- Datum: middle of the joint axis, which is x; z runs to the tip, the back is +y; mm.
- This is the hard inside of a robot thumb's last link. The tip ends at z 33.
- It turns -15 to 107 degrees in a fork: gap 8.2, cheek radius 9, two 4x8x3 bearings with inner faces at x ±4.1. Behind the axis a bridge closes the gap from 7.7 mm out; with the joint straight, its end faces stand at 120 degrees from z on the back and 144 on the palm side.
- Two opposed 0.4 mm cords arrive in the plane x 0 and end here. About 22 N of steady pull reaches the joint, 98 N at most.
- The thumb tip carries 2.5 N in a grasp.
- A soft skin, 19 wide and 19 deep at the joint, is pulled over it from the tip and has to stay on.
- The thumb must pick coins off a flat table.
- Dry rooms; 100 a year.

A soft tip folds over the edge of a coin, so this link reaches through the skin with a hard nail, 10 mm wide, that runs out to the end of the thumb. Elsewhere the core is only 9.4 mm wide, which leaves thick skin at the sides.

At the joint a 7.6 mm tongue runs in the 8.2 mm gap, with a 4 mm stub on each face for the bearings. The cords wrap it at a radius of 6.8 mm: 22 N x 6.8 mm = 0.15 N m, against the 0.08 N m that 2.5 N asks at 33 mm. A spur on the tongue meets the fork at full extension and serves as the stop.

Both cords end in knots in one cross pocket, which the skin covers. I print the link solid in PLA with the nail up. The layers run along the link and its stubs, and the tongue's running faces stand upright.

The model, in CadQuery:

```python
"""Thumb tip link."""

import math
import cadquery as cq

PLAY = 0.3  # between printed faces that pass each other
PRESS = 0.04  # interference in printed plastic: 1% strain on 4 mm. It takes up play; a shoulder or floor each way holds the part
ANCHOR_HOLE, KNOT_HOLE = 1, 2.8  # in the links each cord ends in a stopper knot with a second tied round it, 2.2 across; it bears on 3 mm2, with 7 MPa at the steady 22 N
SMALL_BEARING = (4, 8, 3)
DIGIT_W = 18.2
TONGUE = 7.6
STUB_ROOT = 0.15  # a stub's root fills the chamfer of its bearing's bore
SPUR, GROOVE = 1.6, 0.8  # a tongue's disc is this much under its fork's radius, and its cord this much deeper
MIDDLE_RANGE = (-15, 107)
BACK_FACE = 60  # a link's back ends on a plane at this angle to its length
BLEND = 1
TIP_CORE_W = 9.4
KNOT_U = 13.5
ANCHOR_ANGLE = 30
NAIL_W, NAIL_L, NAIL_R = 10, 9, 3.5
THUMB_TIP = [(2, 19, -10.2, 8.8, 4, 0.15), (10, 19, -10, 8.2, 4, 0.2), (17, 18.6, -9.2, 7.8, 4.6, 0.4), (23, 17.8, -8.2, 7.4, 5.4, 0.7), (27.5, 15.6, -7.4, 6, 5.4, 1),
             (30.6, 12.2, -6.8, 3.2, 4.2, 1), (32.3, 8.2, -6.2, -0.2, 2.5, 1), (33, 4, -5.2, -2.4, 1.1, 1)]
THUMB_CORE = [(3, -7.4), (20, -6.4), (28, -4.8), (28, 0), (20, 4), (3, 6.8)]
FLEX = cq.Plane((0, 0, 0), (0, 0, 1), (1, 0, 0))  # a bending joint: x along the link, y to the palm side, z the axis


def polar(r, degrees):
    return r * math.cos(math.radians(degrees)), r * math.sin(math.radians(degrees))


def section(z, x0, x1, y0, y1, corner, roundness=1.0):
    """A rectangle whose corners are facets, arcs or in between."""
    inset = corner * (0.5 - 0.207 * roundness)
    corners = [((x1, y1 - corner), (x1 - inset, y1 - inset), (x1 - corner, y1)), ((x0 + corner, y1), (x0 + inset, y1 - inset), (x0, y1 - corner)),
               ((x0, y0 + corner), (x0 + inset, y0 + inset), (x0 + corner, y0)), ((x1 - corner, y0), (x1 - inset, y0 + inset), (x1, y0 + corner))]
    corners = [[cq.Vector(x, y, z) for x, y in arc] for arc in corners]
    edges = []
    for k, arc in enumerate(corners):
        edges += [cq.Edge.makeThreePointArc(*arc), cq.Edge.makeLine(arc[2], corners[(k + 1) % 4][0])]
    return cq.Wire.assembleEdges(edges)


def digit_form(rows):
    return cq.Workplane(obj=cq.Solid.makeLoft([section(u, -w / 2, w / 2, -palm, -back, corner, roundness) for u, w, back, palm, corner, roundness in rows]))


def blended(sketch, half, blend=BLEND):
    """A sketch extruded both ways, with its two rims rounded."""
    return sketch.extrude(half, both=True).faces("<X or >X").edges().fillet(blend)


length, fork_r, down_to = 33, 9, -3.4

link = cq.Workplane(FLEX).polyline(THUMB_CORE).close().extrude(TIP_CORE_W / 2, both=True)

# Both links' palm sides end on planes at this angle, and meet at full flexion.
stop_face = (179 - MIDDLE_RANGE[1]) / 2
child_room = (
    cq.Workplane(FLEX)
    .lineTo(*polar(80, -BACK_FACE))
    .threePointArc(polar(80, (stop_face - BACK_FACE) / 2), polar(80, stop_face))
    .close()
    .extrude(DIGIT_W, both=True)
)
link = link.intersect(child_room)

nail_window = (
    cq.Workplane("XZ")
    .workplane(offset=down_to)
    .center(0, length - NAIL_L + 8)
    .rect(NAIL_W, 16)
    .extrude(-20)
    .edges("|Y")
    .fillet(NAIL_R)
)
link = link.union(digit_form(THUMB_TIP).intersect(nail_window))

# The disc that runs in a fork. Its spur meets the fork's bridge at full extension.
spur, half = BACK_FACE - 179 - MIDDLE_RANGE[0], TONGUE / 2 + 0.1
link = link.union(blended(cq.Workplane(FLEX).circle(fork_r - SPUR), half))
wedge = blended(cq.Workplane(FLEX).polyline([(0, 0), polar(30, spur), (30, 0)]).close(), half + 0.1)
link = link.union(blended(cq.Workplane(FLEX).circle(fork_r), half + 0.05).intersect(wedge))
for side in (-1, 1):
    link = link.cut(
        cq.Workplane(FLEX)
        .workplane(offset=side * TONGUE / 2)
        .circle(fork_r + PLAY)
        .extrude(side * (DIGIT_W - TONGUE / 2))
    )

# A shoulder and a chamfered journal on each face of a tongue.
r, face, end = (SMALL_BEARING[0] + PRESS) / 2, TONGUE / 2 + PLAY, TONGUE / 2 + PLAY + SMALL_BEARING[2]
stub = [(0, TONGUE / 2 - 0.4), (r + 0.6, TONGUE / 2 - 0.4), (r + 0.6, face), (r + STUB_ROOT, face), (r, face + STUB_ROOT), (r, end - 0.4), (r - 0.3, end - 0.1), (0, end - 0.1)]
for side in (-1, 1):
    link = link.union(
        cq.Workplane("XY")
        .polyline([(side * x, y) for y, x in stub])
        .close()
        .revolve(360, (0, 0), (1, 0))
    )

# u and v of the mouth of the hole that leads from a tongue's groove to the knots.
u, v = polar(fork_r - SPUR, ANCHOR_ANGLE)
v -= ANCHOR_HOLE / 2

# A cord's way round a tongue, open as far as u along the link.
groove_w = ANCHOR_HOLE + 0.2
groove = (
    cq.Workplane(FLEX)
    .center((u - 14) / 2, 0)
    .rect(u + 14, 28)
    .extrude(groove_w / 2, both=True)
    .cut(cq.Workplane(FLEX).circle(fork_r - SPUR - GROOVE).extrude(groove_w, both=True))
)
link = link.cut(groove)

# The pocket for the knots of its two cords. Their seat is flat, and square to the holes in its middle.
cord_holes = (
    cq.Workplane("XY", origin=(0, 0, u - 0.2))
    .pushPoints([(0, -v), (0, v)])
    .circle(ANCHOR_HOLE / 2)
    .extrude(KNOT_U - u + 0.2)
)
knot_r = KNOT_HOLE / 2
pocket = (
    cq.Workplane(cq.Plane((0, 0, KNOT_U), (0, 0, 1), (0, 1, 0)))
    .moveTo(-knot_r, -knot_r)
    .lineTo(0, -knot_r)
    .threePointArc((knot_r, 0), (0, knot_r))
    .lineTo(-knot_r, knot_r)
    .close()
    .extrude(12, both=True)
)
link = link.cut(cord_holes).cut(pocket)

result = link
```
